Twelve mounting points are needed on the outside of a drone's moulded HDPE spray tank: four to hang it by, four for the battery tray and four for the pump plate. One design should serve all.

The tank wall is 3 mm thick and must not be pierced. Each point takes an M5 screw that reaches up to 8 mm into it, and the battery screws come out now and then, so the thread has to last. Brass M5 inserts, 6 mm in diameter and 8 mm long, are in stock.

The tightest spot is a hollow 32 mm wide, whose rounded corners leave a flat floor of 20 mm. At the hollow's closed end the flat stops 9 mm from the screw's axis. The worst load is at the hanging points: 120 N, nearly straight off the wall, at full thrust with a full tank. Crop chemicals will reach it. That makes 1,800 a year.

A boss that is joined without piercing the tank has to be of the tank's own plastic, so it is HDPE, turned from bar and spin-welded to the wall. Being round, it can be spun.

The weld face is 18 mm across, 254 mm², so 120 N pulls on it with only 0.5 MPa. It also fits the hollow's 20 mm flat floor, with 1 mm to spare on each side, but none at the closed end, where its edge just meets the rounding.

Height follows from the insert. The brass is 8 mm long, the hole 9.5 mm deep so that a screw's tip has somewhere to go, and 1.5 mm of plastic stays below it. That makes 11 mm. The insert is set hot, which gives the screws a metal thread. In a hole of 6 mm, the insert's own diameter, the brass would find no plastic to melt into and could pull out under the hanging tank. So the hole is 5.5 mm, which gives the brass 0.25 mm of plastic to sink into all round; an M5 screw still clears that. The free end has a 1 mm chamfer.

The part in FreeCAD (millimetres):

```python
"""Tank boss."""

import FreeCAD as App
import Part
from FreeCAD import Vector

BOSS_D = 18
BOSS_H = 11
BOSS_HOLE = 9.5
INSERT_D = 6
INSERT_BITE = 0.5  # the hole is so much narrower than the insert, which melts its way in


def turned(points):
    """Revolves a half section of (radius, z) about z."""
    corners = [Vector(r, 0, z) for r, z in points]
    section = Part.Face(Part.makePolygon(corners + corners[:1]))
    return section.revolve(Vector(0, 0, 0), Vector(0, 0, 1), 360)


def tank_boss_section():
    r, bore = BOSS_D / 2, (INSERT_D - INSERT_BITE) / 2
    return [(0, 0), (r, 0), (r, BOSS_H - 1), (r - 1, BOSS_H), (bore, BOSS_H), (bore, BOSS_H - BOSS_HOLE), (0, BOSS_H - BOSS_HOLE)]


boss = turned(tank_boss_section())

result = boss
Part.show(result)
```
